- Top or bottom member of a glazed door 916 mm wide. One part must serve both places.
- Datum: the door's outer edge and corner.
- It meets an upright at each end on a 45° line.
- Glazing: 28 mm thick, 32.2 kg, its edge 23 mm in, bedded in 2 mm of rubber on edge and faces. At the bottom it all rests on this member.
- Corner keys: bars 16 × 31.4 mm, lying 3 to 19 mm in and reaching 168 mm from the corner, with an M8 thread at 151 mm.
- Pivot bush: 12.1 mm diameter, 11 mm from the door's right-hand end, entering from the outer edge.
- Seal foot (back) and trim (front): 22 mm wide, from 4 to 26 mm in.
- Condensate and ethanol; visible.
- 800 a year.

One constant section has to hold glass, keys, seal and trim, so I extrude it in 6063-T6, which also anodises bright. It is 32 mm wide and 40 mm thick.

A closed chamber takes the keys. A 1.5 mm web divides it from an open channel, 32 mm across, for the glass and its rubber; the channel's mouth is flared for assembly. Shallow grooves seat the seal and trim.

The door hangs by its right-hand end, so at worst, with no help from the other members, this one carries the glazing as a cantilever. With 316 N centred 447 mm from the pivot, the moment is 141 N m. On about 36,000 mm⁴ and 19 mm to the far edge, that is 75 MPa, under half the 170 MPa that 6063-T6 bears before it yields.

The ends are sawn at 45°. Two 8.5 mm holes pass the key screws. The bush needs a 12.5 mm hole at one end only, but a top rail is a bottom rail turned over, so I drill both ends and stock one part.

The model, in OpenSCAD:

```openscad
// Door rail, bottom or top, drawn as the bottom one.
// Origin: middle of its length, on the door's outer edge, halfway through its thickness.
// y runs inward from that edge, z toward the door's front.

$fn = 96;

TAPE = 0.5;  // foam tape between plastic and metal
DOOR_W = 916;
DOOR_T = 40;
RAIL_W = 32;
RAIL_VOID = [3, 19.5];
RAIL_WEB = 1.5;
RAIL_ROOM = 32;
INLAY = [4, 26];
INLAY_T = 1;
PIVOT_IN = 11;
BUSH_D = 12;
STAY_PIN = 140;
KEY_SCREW_X = DOOR_W / 2 - PIVOT_IN - STAY_PIN;
PIVOT_X = DOOR_W / 2 - PIVOT_IN;

face = DOOR_T / 2;
eps = 0.01;

function about(size, middle = 0) = [middle - size / 2, middle + size / 2];

module holes(xs, d, reach) {
    for (x = xs)
        translate([x, 0, 0])
            rotate([90, 0, 0])
                cylinder(d = d, h = 2 * reach, center = true);
}

module strip(across, high) {
    translate([across[0], high[0]])
        square([across[1] - across[0], high[1] - high[0]]);
}

module section() {
    difference() {
        offset(r = 0.8) offset(delta = -0.8)
            strip([0, RAIL_W], about(DOOR_T));
        strip(RAIL_VOID, about(RAIL_ROOM));
        strip([RAIL_VOID[1] + RAIL_WEB, RAIL_W + eps], about(RAIL_ROOM));
        // lead-in for the glass
        polygon([
            [RAIL_W + 2 * eps, -RAIL_ROOM / 2 - 1 - eps],
            [RAIL_W + 2 * eps, RAIL_ROOM / 2 + 1 + eps],
            [RAIL_W - 2, RAIL_ROOM / 2],
            [RAIL_W - 2, -RAIL_ROOM / 2]
        ]);
        strip(INLAY, [-face - eps, INLAY_T - face]);
        strip(INLAY, [face - INLAY_T - TAPE, face + eps]);
    }
}

// Runs along x, with both ends cut at 45 degrees
module mitred(length) {
    intersection() {
        rotate([90, 0, 90])
            linear_extrude(height = length + 2, center = true)
                children();
        linear_extrude(height = DOOR_T + 2, center = true)
            polygon([
                [-length / 2 - 1, -1],
                [length / 2 + 1, -1],
                [length / 2 - RAIL_W - 1, RAIL_W + 1],
                [-length / 2 + RAIL_W + 1, RAIL_W + 1]
            ]);
    }
}

difference() {
    mitred(DOOR_W) section();
    holes([-KEY_SCREW_X, KEY_SCREW_X], 8.5, 4);
    holes([-PIVOT_X, PIVOT_X], BUSH_D + 0.5, 4);
}
```
